Datum: lower seam z = 0, body centre x = y = 0; mm.

- Job: carries a servo's motor, gears and lower output bearing, and sheds 9 W in spells.
- Body passes a 41 x 20.7 opening. Covers meet it at z = 0 and 22, with O-rings; the upper is located here. Four 2 mm screws pass at (±17.95, ±7.8).
- Motor 17 x 18, axis x = 8.75, face at z = 19, two M1.6 screws at y = ±5.5. Its 4.44 pinion reaches z = 22.9.
- Gear pins, 2.01 diameter: x = -0.25, foot z = 19.1; x = 8.75, foot z = 24.1, washer under its gear at z = 26.6; this gear's skirt, 7.6 inside, hangs down to z = 23.
- First wheel, 14.76 diameter, turns on the x = -0.25 pin at z = 21.55 to 22.55, meshing with the motor pinion; washer under it at z = 21.3.
- Bearing 5 x 11 x 3 at x = -10.75, z = 23 to 26, 200 N radial. A 3 mm potentiometer shaft passes through it.
- Potentiometer under the bearing, in a 13 mm cap that seats at z = 19; its M2 screw enters from below at (-4.16, 5.53), where its ear meets a boss at z = 14.8.
- Board below the potentiometer, its top at z = 7 against four ledges; lead leaves at the -x end, through a grommet in a notch 5.8 wide and 3.4 high.
- 5,000 a year.

Heat and bearing alignment both ask for metal, and at this volume a die pays. I cast A380 and machine the seats. The 17.04 mm pocket puts the can close to the wall, and seven grooves, 0.45 to 0.6 mm deep, add surface; they cross the die's draw, so they are milled. They stop at a plain panel each side, where the wall over the motor is thinnest.

A 1.6 mm deck carries the motor. The bearing sits on a hollow stub with a 3.2 mm bore for the potentiometer's shaft. At its 5.8 mm foot, 200 N on a 3.4 mm lever gives about 39 MPa, low for this alloy.

A 7 mm tower covers the motor pinion and grips its gear pin over 2.5 mm. It is cut back to 7.55 mm round the first wheel's axis so that the wheel reaches the pinion; this leaves 0.45 mm beside the pin. A 2 mm lip locates the upper cover. Cores have 1.8 degrees of draft, the outside 0.6. The two panels have the same 0.6 degrees both ways from the die's parting at z = 18.6, so their faces lean in 0.15 mm over the 14.6 mm below it; upright faces would drag along the die as the casting leaves it.

The part in build123d (millimetres):

```python
"""Middle case. Die-cast heat sink with the gear deck, the motor pocket and the stub axle.

Here z = 0 lies 2.6 below the lower seam, the brief's datum: add 2.6 to the brief's heights.
"""

from math import cos, radians, sin, sqrt, tan
from typing import NamedTuple
from build123d import *

UP = (Align.CENTER, Align.CENTER, Align.MIN)
DOWN = (Align.CENTER, Align.CENTER, Align.MAX)
LEAD_IN = 0.3
LENGTH = 40.5
WIDTH = 20.2
CORNER_R = 1.5
LOW_SEAM, HIGH_SEAM = 2.6, 24.6
WALL, DRAFT = 1.2, 0.6
ROOM_CORNER, ROOM_R = 5.2, 3  # eight-sided room that passes inside the screws
LOW_ROOM = 0.15  # the lower mouth is this much smaller a side
LIP_INSET = 0.25  # lip and spigot stand this far inside the room
SCREW_INSET = 2.3
SCREWS = [(i * (LENGTH / 2 - SCREW_INSET), j * (WIDTH / 2 - SCREW_INSET)) for i in (-1, 1) for j in (-1, 1)]
SCREW_HOLE = 2.2


class Gear(NamedTuple):
    module: float
    teeth: int
    shift: float = 0
    angle: float = 20
    backlash: float = 0.01
    addendum: float = 1

    @property
    def pitch_r(self):
        return self.module * self.teeth / 2

    @property
    def tip_d(self):
        return self.module * (self.teeth + 2 * (self.addendum + self.shift))

    @property
    def root_d(self):
        return self.module * (self.teeth - 2.5 + 2 * self.shift)


MOTOR_PINION, WHEEL_1 = Gear(0.3, 12, 0.4, backlash=0.02), Gear(0.3, 48, -0.4, backlash=0.08)
PINION_3, OUTPUT_WHEEL = Gear(0.5, 11, 0.25, 25, backlash=0.005), Gear(0.5, 31, -0.25, 25, addendum=0.9)
OUTPUT_X = -10.75
CENTRE_X = OUTPUT_X + PINION_3.pitch_r + OUTPUT_WHEEL.pitch_r
MOTOR_X = CENTRE_X + MOTOR_PINION.pitch_r + WHEEL_1.pitch_r
FIN_COUNT, FIN_PITCH, FIN_GAP, FIN_DEPTH, FIN_FIRST = 7, 2.2, 1.2, 0.6, 6.8
CASE_PARTING = FIN_FIRST + (FIN_COUNT - 1) * FIN_PITCH + FIN_GAP
PANEL_X, PANEL_W, PANEL_Z, PANEL_PROUD, PANEL_BEVEL = 9.3, 10, (6.6, 21.5), 0.15, 0.8
FIN_LEVELS = [FIN_FIRST + k * FIN_PITCH for k in range(FIN_COUNT)]
CORE_DRAFT = 1.8
DECK_UNDER, DECK_TOP, SEAT_Z = 21.3, 23.2, 21.6  # SEAT_Z: motor and potentiometer cap bear here
LIP_W, LIP_H = 0.8, 2  # carries the seal and locates the top cover
WEB_Z, WEB_T, WEB_END, CHANNEL_X = 6, 1.2, 1.4, MOTOR_X + 6  # wall round the motor and the channel beyond it
TOWER_D, TOWER_TOP, TOWER_BORE, TOWER_ROOF, TOWER_RELIEF_R = 7, 29.2, 4.8, 26, 7.55
CENTRE_BOSS_D, CENTRE_BOSS_TOP = 4.4, 23.9
STUB_SHOULDER_D, STUB_BORE, STUB_FOOT_D, STUB_FOOT_H = 5.8, 3.2, 9, 0.5  # stub axle of the lower bearing
NOTCH_W, NOTCH_TOP = 5.8, 6  # for the grommet
LEDGE_D, LEDGES = 2.2, [(x, j * 8.3) for x in (-12, 0) for j in (-1, 1)]  # the board bears on these
CENTRE_PIN_L = 15
TOWER_PIN_L = 10
PIN_TOP = 36.7
CENTRE_HOLE_Z = PIN_TOP - CENTRE_PIN_L  # the drill's point below it vents this seat to the motor pocket
PRESS_BORE = 2
LOW_BEARING, LOW_BEARING_Z = (5, 11, 3), 25.6  # 618/5, open, 280 N static
STUB_D = LOW_BEARING[0] - 0.01
MOTOR_POCKET = 17.04
MOTOR_SCREW_Y = 5.5
MOTOR_SCREW_HOLE = 1.8
CAP_POCKET = 13.3
EAR_R = 8.6
EAR_ANGLE = 40
EAR_D = 4.6
EAR_Z = 17.4
EAR = (OUTPUT_X + EAR_R * cos(radians(EAR_ANGLE)), EAR_R * sin(radians(EAR_ANGLE)))
POT_SCREW_D = 2
BOARD_Z = 8.6
BOARD_T = 1


def at_z(z):
    return Plane.XY.offset(z)


def outline(inset=0):
    with BuildSketch() as s:
        RectangleRounded(LENGTH - 2 * inset, WIDTH - 2 * inset, CORNER_R - inset)
    return s.sketch


def room(inset=0):
    """The eight-sided inside of the case, which lips, spigot and seals follow."""
    with BuildSketch() as s:
        Rectangle(LENGTH - 2 * (WALL + inset), WIDTH - 2 * (WALL + inset))
        chamfer(s.vertices(), ROOM_CORNER - inset * (2 - sqrt(2)))
        fillet(s.vertices(), ROOM_R - inset)
    return s.sketch


def half_section(points):
    """A half section (r, z) to revolve about Z."""
    with BuildSketch(Plane.XZ) as s:
        with BuildLine():
            Polyline(*points, close=True)
        make_face()
    return s.sketch


def drill_point(d, depth):
    """What a drill leaves below a reamed or tapped hole that ends at z = 0."""
    with BuildPart() as p:
        revolve(half_section([(0, 0), (d / 2, 0), (d / 2, -depth), (0, -depth - 0.3 * d)]))
    return p.part


def drafted(sketch, z0, z1, angle):
    """A sketch carried from z0 to z1, narrowing by the draft angle."""
    way = (0, 0, 1 if z1 > z0 else -1)
    with BuildPart() as p:
        extrude(at_z(z0) * sketch, abs(z1 - z0), dir=way)
        draft(p.faces().filter_by(Axis.Z, reverse=True), Plane((0, 0, z0), z_dir=way), angle)
    return p.part


LOW_INSET = (CASE_PARTING - LOW_SEAM) * tan(radians(DRAFT))


def case_body():
    """The outside of the middle case as the die forms it."""
    with BuildPart() as p:
        extrude(at_z(CASE_PARTING) * outline(), HIGH_SEAM - CASE_PARTING, taper=DRAFT)
        extrude(at_z(CASE_PARTING) * outline(), CASE_PARTING - LOW_SEAM, dir=(0, 0, -1), taper=DRAFT)
        # A raised panel with bevelled sides lies over the motor, drafted both ways from the parting
        side = [(PANEL_W / 2, WIDTH / 2 - LOW_INSET), (PANEL_W / 2 - PANEL_BEVEL, WIDTH / 2 + PANEL_PROUD)]
        side += [(-x, y) for x, y in reversed(side)]
        with BuildSketch(mode=Mode.PRIVATE) as panel, Locations((PANEL_X, 0)):
            Polygon(*side, *[(-x, -y) for x, y in side], align=None)
        for z in PANEL_Z:
            add(drafted(panel.sketch, CASE_PARTING, z, DRAFT))
    return p.part


def case_core():
    """The rooms under the deck: mouth, board room and the channel beyond the motor"""
    inset = LOW_ROOM + (WEB_Z - LOW_SEAM) * tan(radians(CORE_DRAFT))
    with BuildPart() as p:
        add(drafted(room(LOW_ROOM), LOW_SEAM, WEB_Z, CORE_DRAFT))
        with BuildSketch(mode=Mode.PRIVATE) as rooms:
            add(room(inset))
            with Locations((MOTOR_X, 0)):
                Circle(MOTOR_POCKET / 2 + WEB_T, mode=Mode.SUBTRACT)
            split(bisect_by=Plane.YZ.offset(WEB_END), keep=Keep.BOTTOM)
            fillet(rooms.vertices().group_by(Axis.X)[-1], 0.9)
        add(drafted(rooms.sketch, WEB_Z, DECK_UNDER, CORE_DRAFT))
        fillet(p.edges().group_by(Axis.Z)[-1], 0.4)
        with BuildSketch(mode=Mode.PRIVATE) as channel:
            add(room(inset))
            split(bisect_by=Plane.YZ.offset(CHANNEL_X))
            fillet(channel.vertices().group_by(Axis.X)[0], 0.7)
        add(drafted(channel.sketch, WEB_Z, DECK_UNDER, CORE_DRAFT))
        with Locations(at_z(BOARD_Z + BOARD_T)), Locations(*LEDGES):
            Cone(LEDGE_D / 2, LEDGE_D / 2 + DECK_UNDER * tan(radians(CORE_DRAFT)), DECK_UNDER, align=UP, mode=Mode.SUBTRACT)
        with BuildSketch(mode=Mode.PRIVATE) as boss, Locations((EAR[0], EAR[1] + EAR_D / 2)):
            SlotCenterToCenter(EAR_D, EAR_D, rotation=90)
        add(drafted(boss.sketch, EAR_Z, DECK_TOP, -CORE_DRAFT), mode=Mode.SUBTRACT)
        with BuildSketch(Plane.YZ.offset(-LENGTH / 2)):
            with Locations((0, LOW_SEAM)):
                Trapezoid(NOTCH_W, NOTCH_TOP - LOW_SEAM, 90 - CORE_DRAFT, align=(Align.CENTER, Align.MIN))
        extrude(amount=2 * WALL)
    return p.part


bore, width = STUB_D, LOW_BEARING[2]
with BuildPart() as p:
    add(case_body())
    add(case_core(), mode=Mode.SUBTRACT)
    # Lip, and the deck inside it
    extrude(at_z(HIGH_SEAM) * room(LIP_INSET), LIP_H)
    chamfer(p.edges().group_by(Axis.Z)[-1], 0.2)
    add(drafted(room(LIP_INSET + LIP_W), HIGH_SEAM + LIP_H, DECK_TOP, CORE_DRAFT), mode=Mode.SUBTRACT)
    # Tower over the motor pinion, open toward gear 1
    with BuildSketch(at_z(DECK_TOP)), Locations((MOTOR_X, 0)):
        Circle(TOWER_D / 2)
    extrude(amount=TOWER_TOP - DECK_TOP, taper=CORE_DRAFT)
    with Locations((CENTRE_X, 0, DECK_TOP)):
        Cylinder(TOWER_RELIEF_R, TOWER_TOP, align=UP, mode=Mode.SUBTRACT)
        Cone(CENTRE_BOSS_D / 2, CENTRE_BOSS_D / 2 - 0.2, CENTRE_BOSS_TOP - DECK_TOP, align=UP)
    # Stub axle
    top, foot = LOW_BEARING_Z + width, DECK_TOP + STUB_FOOT_H
    with BuildPart(mode=Mode.PRIVATE) as stub:
        revolve(half_section([(0, DECK_TOP), (STUB_FOOT_D / 2 + STUB_FOOT_H, DECK_TOP), (STUB_FOOT_D / 2, foot), (STUB_SHOULDER_D / 2, foot), (STUB_SHOULDER_D / 2, LOW_BEARING_Z),
                         (bore / 2, LOW_BEARING_Z), (bore / 2, top - LEAD_IN), (bore / 2 - LEAD_IN, top), (0, top)]))
    with Locations((OUTPUT_X, 0)):
        add(stub.part)
    # Seats from below
    with Locations((MOTOR_X, 0, SEAT_Z)):
        Cylinder(MOTOR_POCKET / 2, SEAT_Z, align=DOWN, mode=Mode.SUBTRACT)
        Cylinder(TOWER_BORE / 2, TOWER_ROOF - SEAT_Z, align=UP, mode=Mode.SUBTRACT)
    with Locations((OUTPUT_X, 0, SEAT_Z)):
        Cylinder(CAP_POCKET / 2, SEAT_Z, align=DOWN, mode=Mode.SUBTRACT)
    # Holes
    with Locations(at_z(TOWER_TOP)):
        with Locations(*SCREWS):
            Hole(SCREW_HOLE / 2, TOWER_TOP)
        with Locations((OUTPUT_X, 0)):
            Hole(STUB_BORE / 2, TOWER_TOP)
        with Locations((CENTRE_X, 0)):
            Hole(PRESS_BORE / 2, TOWER_TOP - CENTRE_HOLE_Z)
        with Locations((MOTOR_X, 0)):
            Hole(PRESS_BORE / 2, TOWER_TOP - PIN_TOP + TOWER_PIN_L)
        with Locations(*[(MOTOR_X, j * MOTOR_SCREW_Y) for j in (-1, 0, 1)]):
            Hole(MOTOR_SCREW_HOLE / 2, TOWER_TOP - DECK_UNDER)
        with Locations(EAR):
            Hole(POT_SCREW_D / 2, TOWER_TOP - EAR_Z)
    with Locations((CENTRE_X, 0, CENTRE_HOLE_Z)):
        add(drill_point(MOTOR_SCREW_HOLE, 0.5), mode=Mode.SUBTRACT)
    # Gaps between the cooling fins, which end square at the panels
    with BuildSketch(mode=Mode.PRIVATE) as gap:
        Rectangle(LENGTH + 2, WIDTH + 2)
        add(outline(FIN_DEPTH), mode=Mode.SUBTRACT)
        with Locations((PANEL_X, 0)):
            Rectangle(PANEL_W, 2 * WIDTH, mode=Mode.SUBTRACT)
    with Locations(*[at_z(z) for z in FIN_LEVELS]):
        add(extrude(gap.sketch, FIN_GAP, dir=(0, 0, 1), mode=Mode.PRIVATE), mode=Mode.SUBTRACT)

result = p.part
```
